Inside a robot cell's cabinet, one panel carries about 12 kg of servo drives and controls, reaching up to 190 mm forward; ten are needed a year. Measured from the panel's middle at floor level, the drives need M4 threads at x = -245, -140, -35, 70 and 175, each at heights 123 and 291. A DIN rail needs five at height 412, 189 apart about the middle. Cable ducts need them at (±340, 322), (-415, 52) and (-415, 402).

The floor has M4 threads at x = ±400, 27 behind the panel's front face. Two brackets with M5 threads touch that face at (±400, 457), and the welded frame varies by 5 in height. Rails pass 496 above the floor. The panel comes in through an opening 898 wide. Bundles of leads pass through it from behind, in rubber grommets made for Ø60 holes, and it must be earthed.

The panel has to stand on the floor against its two brackets, hold many small threads and go in after the cabinet is welded. I cut it by laser from 4 mm galvanised sheet and fold it to a channel 880 wide and 486 high, with 38 mm lips at top and bottom. The lower lip stands on the floor and takes the floor screws. Both lips stiffen the wide face.

At 4 mm an M4 thread has more than five turns, so all 19 fixings are tapped straight into the sheet and nobody has to reach behind for nuts. The load of 12 kg, about 90 mm forward, presses on the brackets with only 12 × 9.81 × 90/457 = 23 N. But the panel does not stand without them: it weighs 15 kg itself, about 4 mm behind the face, so the loaded panel's centre of mass lies (12 × 90 - 15 × 4)/27 = 38 mm in front of the face, and the lip lies behind it. It tips forward if let go short of the brackets, and must be held until it leans on them; they stand in front of the face, and the screws then keep it there.

The height leaves 10 mm under the rails, and upright slots of 15.5 × 5.5 at the brackets take up the frame's 5 mm either way. Five Ø60 holes let the leads through, three below the drives and two beside them. A Ø6 hole takes the earth stud.

The part in FreeCAD (millimetres):

```python
"""Equipment plate."""

import FreeCAD as App
import Part
from FreeCAD import Vector

TUBE = 80
SILL = 175
DECK = 760
DECK_T = 6
FRAME_TOP = DECK - DECK_T
LINTEL = FRAME_TOP - TUBE
FLOOR_T = 3
CROSS_RAIL_AT = 400
PLATE_EARTH = (400, 300)
PLATE_Y, PLATE_T, PLATE_HALF, PLATE_LIP, PLATE_GAP = -372, 4, 440, 38, 10
ANGLE_SCREW_Z = 635
ANGLE_SLOT = (15.5, 5.5)
SWITCHGEAR_Y = 370
PLATE_SCREWS_Y = [y + 27 for y in (PLATE_Y, SWITCHGEAR_Y)]
PORT_D = 60
DRIVES_X = (-245, -140, -35, 70)
DRIVE_Z = 385
TABLE_DRIVE_X = 175
DRIVE_SCREW = 84
RAIL_Z = 590
RAIL_SCREWS = range(-378, 379, 189)
DUCT_Z, DUCT_SCREWS, SIDE_DUCT_X, SIDE_DUCT_Z, SIDE_DUCT_SCREWS = 500, (-340, 340), -415, 405, (-175, 175)
PLATE_PORTS = [(-190, 240), (0, 240), (190, 240), (-340, 420), (300, 420)]
X = Vector(1, 0, 0)
Z = Vector(0, 0, 1)


def rounded_block(x, z0, z1, r):
    """A block across the plate's width, with its two long edges at the face rounded."""
    block = Part.makeBox(x, 2 * PLATE_HALF, z1 - z0, Vector(0, -PLATE_HALF, z0))
    edges = [e for e in block.Edges if e.BoundBox.XMin > x - 0.01 and e.BoundBox.ZLength < 0.01]
    return block.makeFillet(r, edges)


def drill(places, d, depth, way):
    """Cylinders that cut holes from the given places."""
    return [Part.makeCylinder(d / 2, depth, Vector(*at), way) for at in places]


def through(places, d, t):
    return drill([(x, y, t) for x, y in places], d, t, Z * -1)


def upright_slot(y, z, length, width, depth):
    """An upright slot's cutter, from the YZ plane along x."""
    r = width / 2
    h = length / 2 - r
    a, b = Vector(0, y - r, z - h), Vector(0, y + r, z - h)
    c, d = Vector(0, y + r, z + h), Vector(0, y - r, z + h)
    wire = Part.Wire([
        Part.Arc(a, Vector(0, y, z - h - r), b).toShape(),
        Part.LineSegment(b, c).toShape(),
        Part.Arc(c, Vector(0, y, z + h + r), d).toShape(),
        Part.LineSegment(d, a).toShape(),
    ])
    return Part.Face(wire).extrude(X * depth)


PLATE_FOOT = SILL + FLOOR_T
FLOOR_SCREWS = [(x, y) for y in PLATE_SCREWS_Y for x in (-CROSS_RAIL_AT, CROSS_RAIL_AT)]
PLATE_BEND = 4
PLATE_TURN = PLATE_BEND + PLATE_T
PLATE_H = LINTEL - PLATE_FOOT - PLATE_GAP  # the gap under the rails leaves room for the welded frame to vary; the panel's upright slots take that up
DRIVE_SCREWS = [(x, DRIVE_Z + s * DRIVE_SCREW) for x in (*DRIVES_X, TABLE_DRIVE_X) for s in (-1, 1)]
FRONT_SCREWS = DRIVE_SCREWS + [(x, RAIL_Z) for x in RAIL_SCREWS] + [(x, DUCT_Z) for x in DUCT_SCREWS] + [(SIDE_DUCT_X, SIDE_DUCT_Z + z) for z in SIDE_DUCT_SCREWS]


def on_plate(places):
    return [(PLATE_LIP, x, z - PLATE_FOOT) for x, z in places]


def channel_plate(screws, earth, ports):
    """Stands on its lower lip; x runs from the lips to the face, and y across the cabinet."""
    outside = rounded_block(PLATE_LIP, 0, PLATE_H, PLATE_TURN)
    inside = rounded_block(PLATE_LIP - PLATE_T, PLATE_T, PLATE_H - PLATE_T, PLATE_BEND)
    plate = outside.cut(inside)
    cutters = through([(PLATE_LIP + PLATE_Y - y, x) for x, y in FLOOR_SCREWS[:2]], 5.5, PLATE_T)
    cutters += [upright_slot(s * CROSS_RAIL_AT, ANGLE_SCREW_Z - PLATE_FOOT, *ANGLE_SLOT, PLATE_LIP) for s in (-1, 1)]
    cutters += drill(on_plate(screws), 4, PLATE_T, X * -1)
    cutters += drill(on_plate([earth]), 6, PLATE_T, X * -1)
    cutters += drill(on_plate(ports), PORT_D, PLATE_T, X * -1)
    return plate.cut(cutters)


result = channel_plate(FRONT_SCREWS, PLATE_EARTH, PLATE_PORTS)
Part.show(result)
```
